A hydraulic cylinder raises a scissor lift, and this part joins one of its eyes to the lift frame. The eye is 35 mm wide with a 30.05 mm bore. On each side a steel sleeve with a 30 mm bore runs from 18 to 59 mm from the eye's middle, carried by a 12 mm lug centred at 31 mm. An M8 set screw comes in radially through each sleeve, 46 mm from the middle. The cylinder pushes with up to 46 kN and swings 14° as the lift moves. The part goes in from one side, must neither walk out nor turn in the sleeves, and has to come out for service. The frame's arms, 90 mm each way from the middle, pass 38 mm from the part's axis. Six a year.

Bending sizes this pin. Half the load, 23 kN, acts at the lug, 31 mm out, against the eye's half-load at 8.75 mm: 512 N m. A 29.9 mm pin then sees 195 MPa, which tempered 42CrMo4 carries easily. The diameter leaves 0.1 mm in the sleeves, so it slides in by hand.

It is turned in one piece with a 40 mm head, 4 mm thick, that stops on one sleeve. Beyond the other sleeve a 28.6 x 1.6 mm groove takes a standard 30 mm circlip, with 0.4 mm of end play. The circlip comes off for service without damage.

Two drilled dimples, 8.5 mm wide and 3 mm deep, take the set screws and stop the pin turning, so wear stays in the eye's bush. They lie outside the lugs, where bending has died away. The leading end is chamfered.

The model, in CadQuery:

```python
"""Ram pin. Its head and a circlip keep it in; two set screws in dimples keep it from turning."""

import cadquery as cq

PIVOT_HEAD = (40, 4)
PIN_GAP = 0.3
RAM_PIN = 30
CIRCLIP_GROOVE, CIRCLIP_SLOT = 28.6, 1.6  # DIN 471 30 x 1.5
DIMPLE = (8.5, 3)  # seat of a set screw
RAM_HALF = 59
RAM_SCREW = 46


def section(*points):
    """Half the section of a round piece, from (diameter, z)."""
    return cq.Workplane("XZ").polyline([(d / 2, z) for d, z in points]).close()


RAM_PIN_D, CLIP_Z = RAM_PIN - 0.1, -RAM_HALF - PIN_GAP


def ram_dimples():
    dimple_d, depth = DIMPLE
    return (
        cq.Workplane("YZ", origin=(RAM_PIN_D / 2, 0, 0))
        .pushPoints([(0, -RAM_SCREW), (0, RAM_SCREW)])
        .circle(dimple_d / 2)
        .extrude(-depth)
    )


d, (head, high), groove, end = RAM_PIN_D, PIVOT_HEAD, CLIP_Z - CIRCLIP_SLOT, CLIP_Z - 6
pin = (
    section(
        (0, end), (d - 2, end), (d, end + 1), (d, groove),
        (CIRCLIP_GROOVE, groove), (CIRCLIP_GROOVE, CLIP_Z), (d, CLIP_Z), (d, RAM_HALF),
        (head, RAM_HALF), (head, RAM_HALF + high - 1), (head - 2, RAM_HALF + high), (0, RAM_HALF + high),
    )
    .revolve(360, (0, 0, 0), (0, 1, 0))
    .cut(ram_dimples())
)

result = pin
```
